The camera of our drone's gimbal sits between the two cheeks of a yoke, with a motor at one side and a bearing housing at the other. Both are already on the camera when it slides in from the front, so nothing may stand out of the cheeks then. Afterwards something must bring each unit into line with its cheek, from outside.

Datum: the cheek's outer face. The cheek is 10 mm thick with a 12 mm hole. Against its inner face lies the motor or the housing, each with a 12 mm recess, 2.5 mm deep. Neither recess has a floor: the motor's hollow shaft turns 0.7 mm behind it, and the housing widens there to 21 mm. A cable groove, 6.4 mm wide, comes along the inner face to the hole, 7 mm deep; at the bearing's side its fine wires must get into the middle and on through an 8 mm hollow journal, while at the motor's side they end at the motor's rim.

Screws elsewhere carry the load. A cap covers the outer face. 240 a year.

The alignment has to come in last, so it is a separate ring pushed through the cheek from outside. It is 12.5 mm long: 10 mm in the cheek and 2.5 mm in the recess, flush outside under the cap. At 11.96 mm it slides into both 12 mm holes and lets the unit shift by only a few hundredths. A chamfer at the inner end finds the recess.

The bore is 9 mm, a little wider than the hollow journal, so the ring doesn't narrow the wires' way. That leaves a wall of 1.5 mm, enough since the screws carry the load.

The ring would close off the cable groove. So one side is notched 6.4 mm wide from the inner end to 3 mm from the outer face, exactly the groove's width and depth. The last 3 mm stay a full ring and keep it round. There a drop of glue fixes it to the cheek, with the notch in line with the groove. The cap only stops it outward; without glue it could creep in against the motor's turning shaft or the wires, or turn and close the groove. It is turned from 6061-T6 and the notch is milled.

The model, in FreeCAD:

```python
"""Pilot bush. One in each cheek of the yoke brings the pitch motor and the bearing housing into line; the notch lets the wires in"""

import FreeCAD as App
import Part
from FreeCAD import Vector

RUN_GAP = 0.04
GIMBAL_BORE = 9
LIMB_T = 10
GROOVE_W = 6.4
GROOVE_DEPTH = 7
REGISTER_D = 12
REGISTER_DEPTH = 2.5


def slab(x0, x1, y0, y1, z0, z1):
    return Part.makeBox(x1 - x0, y1 - y0, z1 - z0, Vector(x0, y0, z0))


d, length = REGISTER_D - RUN_GAP, LIMB_T + REGISTER_DEPTH
piece = Part.makeCylinder(d / 2, length - 0.5)
piece = piece.fuse(Part.makeCone(d / 2, (d - 1) / 2, 0.5, Vector(0, 0, length - 0.5)))
piece = piece.cut(Part.makeCylinder(GIMBAL_BORE / 2, length))
piece = piece.cut(slab(0, REGISTER_D, -GROOVE_W / 2, GROOVE_W / 2, LIMB_T - GROOVE_DEPTH, length))

result = piece.removeSplitter()
Part.show(result)
```
